Signal air at up to 8 bar drives this loose piston in an 18 mm cylinder to push an air valve's spool, and the opposite piston ends the stroke on its cap; at two per valve, that is 100,000 a year. Taking the spool's end face at rest as zero, the spool has a 3.3 mm socket 7 deep and bears on a ring from 4 to 7.4 mm in diameter, a fixed block with a 10 mm opening also ends at zero, and the cap's 11.5 mm stop boss stands at 9.0 mm, ringed by a pocket 16 mm across and 4 deep. Travel is 2.7 mm each way at -10 to 60 °C, the blow on the boss may reach 0.83 kN, and the seal is a 14 x 18 x 2 lip ring facing the signal air.

The stop face must lie 2.7 mm short of the boss, at 6.3 mm. On the other side an 8 mm hub 2.9 long reaches the spool through the opening, so the 17.7 mm flange stays 0.2 mm off the fixed block at full travel.

The seal groove is 14 mm in diameter and 2.2 wide. Behind it a 15.2 mm rim holds the seal on and dips 1 mm into the pocket round the boss. A 3.1 mm stem, 6 long, keeps the piston in line with the spool.

Acetal is light and slides well. The blow presses hardest where the spool meets the hub: 30 mm², or 28 MPa. The play of 0.3 mm in the cylinder allows for its growth when warm.

It is moulded in a straight pull, with hollows from the back to even out the walls. Rim and groove are then turned, so no gate mark or parting line lies under the seal.

The part in OpenSCAD (millimetres):

```openscad
// Piston. Origin on the face that pushes the spool; the pilot air is at +z.

$fn = 96;
eps = 0.01;

CYLINDER_L = 12;
SPIGOT_L = 3;
STROKE = 2.7;
CAST_STOCK = 0.3;  // on faces that are machined
PISTON_D = 17.7;
PISTON_T = 4.4;
PISTON_WEB = 2.6;
PISTON_HOLLOW = 9;
// the rear rim keeps the seal on; the face inside it stops on the cap's boss
RIM_D = 15.2;
RIM_BORE = 12.4;
RIM_T = 1;
RIM_R = 0.2;
HUB_D = 8;
HUB_HOLLOW = 3;
STEM_D = 3.1;
STEM_L = 6;
HUB_L = CYLINDER_L + RIM_T - SPIGOT_L - STROKE - PISTON_T;
PISTON_GROOVE_D = 14;
PISTON_GROOVE_W = 2.2;
PISTON_FLANGE = 1.2;
PISTON_SEAL_Z = HUB_L + PISTON_FLANGE;
MOULD_DRAFT = 1;
MOULD_R = 0.5;

back = HUB_L + PISTON_T;

// Section of a drafted boss: diameter d at height root, narrowing downwards
module drafted(d, root, length, chamfer = 0) {
    tip = d / 2 - length * tan(MOULD_DRAFT);
    side = tip + chamfer * sin(MOULD_DRAFT);
    side_z = root - length + chamfer * cos(MOULD_DRAFT);
    polygon([
        [d / 2, root], [-d / 2, root],
        [-side, side_z], [-tip + chamfer, root - length],
        [tip - chamfer, root - length], [side, side_z]
    ]);
}

// Section of a drafted pocket, d wide at the back, with a rounded floor
module pocket(d, floor_z, r) {
    over = 1;  // runs out past the back
    offset(r = r) offset(delta = -r)
        drafted(d + 2 * over * tan(MOULD_DRAFT), back + over, back + over - floor_z);
}

// The piston before its rim and groove are turned
module piston_moulding() {
    difference() {
        // fillets at the roots of the hub and the stem
        offset(r = -MOULD_R) offset(delta = MOULD_R) {
            drafted(PISTON_D + 2 * CAST_STOCK, back, PISTON_T);
            drafted(HUB_D, HUB_L, HUB_L);
            drafted(STEM_D, 0, STEM_L, MOULD_R);
        }
        pocket(RIM_BORE, back - RIM_T, RIM_R);
        pocket(PISTON_HOLLOW, HUB_L + PISTON_WEB, MOULD_R);
        pocket(HUB_HOLLOW, PISTON_WEB, MOULD_R);
    }
}

module turned(d, z, length) {
    translate([d / 2, z]) square([PISTON_D / 2, length]);
}

rotate_extrude()
    intersection() {
        difference() {
            piston_moulding();
            turned(PISTON_D, HUB_L - eps, PISTON_T + 2 * eps);
            turned(RIM_D, PISTON_SEAL_Z, PISTON_T);
            turned(PISTON_GROOVE_D, PISTON_SEAL_Z, PISTON_GROOVE_W);
        }
        translate([0, -STEM_L - 1]) square([PISTON_D, STEM_L + back + 2]);
    }
```
